A robot arm's foot is bolted to the top of a steel pipe column, and this piece joins the two. The datum is the column's top edge and axis.

- Column: 220 mm outside, 212 mm bore, S235; the joint is never undone.
- Foot: flat, 190 mm across. Four M8 × 35 screws on a 170 mm circle at 45°, 135°, 225° and 315° project 15 mm below it.
- Two 8 × 20 mm pins at 0° and 180° on the same circle stand 8 mm up into the foot. They stay in this piece when the arm is lifted off.
- Before the arm goes on, a hand must reach hose fittings just inside the column's top.
- The foot's face lies at most 25 mm above the datum.
- Loads in a hard stop: up to 1100 N m tilting, 810 N m about the axis.
- Yearly need: 3,000.

A ring 20 mm thick does the job. The M8 screws get their full 15 mm of thread, and the pins sit 12 mm deep in reamed 7.98 mm holes. Tilting across a diagonal pulls the farthest screw with about 1,100,000 × 180 / 50,550 = 3.9 kN, which an M8 bears easily. If friction under the foot fails, the pins take 810 / 0.17 = 4.8 kN each, or 95 MPa in shear.

S235 suits the weld to the column. I turn the ring from hollow bar, because a 120 mm opening is wanted anyway for the hand. A step 211 mm across and 3 mm deep centres it in the column with 0.5 mm of play all round, so for welding only its angle has to be set. Its rim is flush with the pipe. The threads go right through. The upper outer edge has a 2 mm chamfer.

The part in FreeCAD (millimetres):

```python
"""Top plate."""

from math import cos, radians, sin

import FreeCAD as App
import Part
from FreeCAD import Vector

FOOT_BOLT_R = 85
FOOT_BOLTS = (45, 135, 225, 315)
FOOT_PINS = (0, 180)
PIPE_R = 110
PIPE_WALL = 4
TOP_PLATE_T = 20


def polar(r, angle, z=0):
    return Vector(r * cos(radians(angle)), r * sin(radians(angle)), z)


def chamfered(*corners):
    """An outline through corners (r, z); a third number breaks that corner."""
    points = []
    for before, (r, z, *edge), after in zip(corners[-1:] + corners[:-1], corners, corners[1:] + corners[:1]):
        here = Vector(r, 0, z)
        if edge:
            for other in (before, after):
                way = Vector(other[0], 0, other[1]) - here
                points.append(here + way * (edge[0] / way.Length))
        else:
            points.append(here)
    return points


def turn(outline):
    """Revolves a half section (r, z) about Z."""
    section = Part.Face(Part.makePolygon(outline + outline[:1]))
    return section.revolve(Vector(0, 0, 0), Vector(0, 0, 1), 360)


def holes(places, d, depth):
    """A pattern of like holes."""
    return [Part.makeCylinder(d / 2, depth, place, Vector(0, 0, -1)) for place in places]


def top_plate_outline():
    plug_r = PIPE_R - PIPE_WALL - 0.5
    return chamfered((60, -3, 1), (plug_r, -3, 1), (plug_r, 0), (PIPE_R, 0), (PIPE_R, TOP_PLATE_T, 2), (60, TOP_PLATE_T, 1))


def top_plate_holes():
    return (holes([polar(FOOT_BOLT_R, a, TOP_PLATE_T) for a in FOOT_BOLTS], 8, TOP_PLATE_T + 3)
            + holes([polar(FOOT_BOLT_R, a, TOP_PLATE_T) for a in FOOT_PINS], 7.98, 12))


def make_top_plate():
    plate = turn(top_plate_outline())
    return plate.cut(top_plate_holes())


result = make_top_plate()
Part.show(result)
```
